- Joins an electric screwdriver's holder and its air cylinder's cap to one block of a miniature rail.
- Datum: the middle of the block's mounting face, level with the holder's top.
- Rail block: 32 wide, with M3 threads 4 deep at x = ±12.5, 24 and 44 above the datum. Its side at x = +16 is its ground datum side.
- Holder, below: M4 screws at x = ±24 that reach 10 mm in, and 3 mm dowels at x = ±14, all 6 mm in front of the block's face.
- Cap, 58 above the datum: M4 screws at x = ±24, on the same line.
- The spindle is 66 mm in front of that screw line, the cylinder 26 mm.
- Load: 140 N up at the spindle, balanced by the cylinder. The spindle must stay square to the rail.
- 200 a year.

The thrust tries to tip the holder off the lower edge. It pivots on the front face, 6 mm from the screws: 140 x 60 / 6 = 1,400 N, or 700 N a screw. That calls for long threads, so M4 is tapped 12 mm deep into both edges.

The plate is 12 mm thick. This puts the screw line in its middle and leaves 4 mm of 6061 on each side of a thread. It is milled from plate, and a jig places the edge holes.

Screws alone would let the plate turn on the block by their clearance. A shoulder 3 mm deep along the plate's full height lies against the block's datum side and sets it square. Two dowel holes do the same for the holder.

The M3 heads sink 3.5 mm into the front. That leaves 8.5 mm under them, so an M3 x 12 screw enters the block's 4 mm thread by 3.5.

The model, in CadQuery:

```python
"""Driver carriage. Its front face lies on y = 0 and y runs to the rear, so the brief's datum is at y = 12."""

import cadquery as cq

UP = (0, 0, 1)
DOWN = (0, 0, -1)
SIDES = (-1, 1)
PITCH = {2: 0.4, 3: 0.5, 4: 0.7, 5: 0.8, 6: 1, 8: 1.25}
CLEAR = {3: 3.4, 4: 4.5, 5: 5.5, 6: 6.6, 8: 9}  # ISO 273, medium
COUNTERBORE = {3: 6.5, 4: 8, 5: 10, 6: 11}
PIN_GRIP = 0.02
DOWEL_D = 3
DOWEL_IN = 7
HOLDER_DOWEL_XS = (-14, 14)
SLIDE_BLOCK_W = 32
SLIDE_BLOCK_HOLES = [(s * 12.5, t * 10) for s in SIDES for t in SIDES]
CARRIAGE_W, CARRIAGE_T, CARRIAGE_Z, CARRIAGE_H = 68, 12, 344, 58
CARRIAGE_SCREW_XS = (-24, 24)
SLIDE_BLOCK_Z = 378
CARRIAGE_LIP = 3


def about(size, middle=0):
    return middle - size / 2, middle + size / 2


def drilled(body, d, depth, way, points):
    """Holes in a face that looks along way."""
    for point in points:
        plane = cq.Plane(origin=point, xDir=(1, 0, 0), normal=way)
        body = body.copyWorkplane(cq.Workplane(plane)).hole(d, depth)
    return body


def tapped(body, m, depth, way, points):
    """Blind threads; the tap drill goes three pitches deeper."""
    body = drilled(body, m, depth, way, points)
    return drilled(body, round(m - PITCH[m], 1), depth + 3 * PITCH[m], way, points)


def dowelled(body, d, depth, way, points):
    """Blind holes that grip a dowel; the drill goes deeper than the reamer."""
    body = drilled(body, d - PIN_GRIP, depth + 0.5, way, points)
    return drilled(body, d - 0.2, depth + 2, way, points)


def shouldered_plate(xs, lip, high):
    """A carriage's plate, with a shoulder that lies against the side of its block."""
    (left, right), side = xs, SLIDE_BLOCK_W / 2
    return (
        cq.Workplane("XY")
        .polyline([(left, 0), (right, 0), (right, CARRIAGE_T + lip), (side, CARRIAGE_T + lip), (side, CARRIAGE_T), (left, CARRIAGE_T)])
        .close()
        .extrude(high)
    )


carriage = (
    shouldered_plate(about(CARRIAGE_W), CARRIAGE_LIP, CARRIAGE_H)
    .copyWorkplane(cq.Workplane("XZ", origin=(0, 0, SLIDE_BLOCK_Z - CARRIAGE_Z)))
    .pushPoints(SLIDE_BLOCK_HOLES)
    .cboreHole(CLEAR[3], COUNTERBORE[3], 3.5, CARRIAGE_T)
)
for way, z in ((DOWN, 0), (UP, CARRIAGE_H)):
    carriage = tapped(carriage, 4, 12, way, [(x, CARRIAGE_T / 2, z) for x in CARRIAGE_SCREW_XS])
carriage = dowelled(carriage, DOWEL_D, DOWEL_IN, DOWN, [(x, CARRIAGE_T / 2, 0) for x in HOLDER_DOWEL_XS])

result = carriage
```
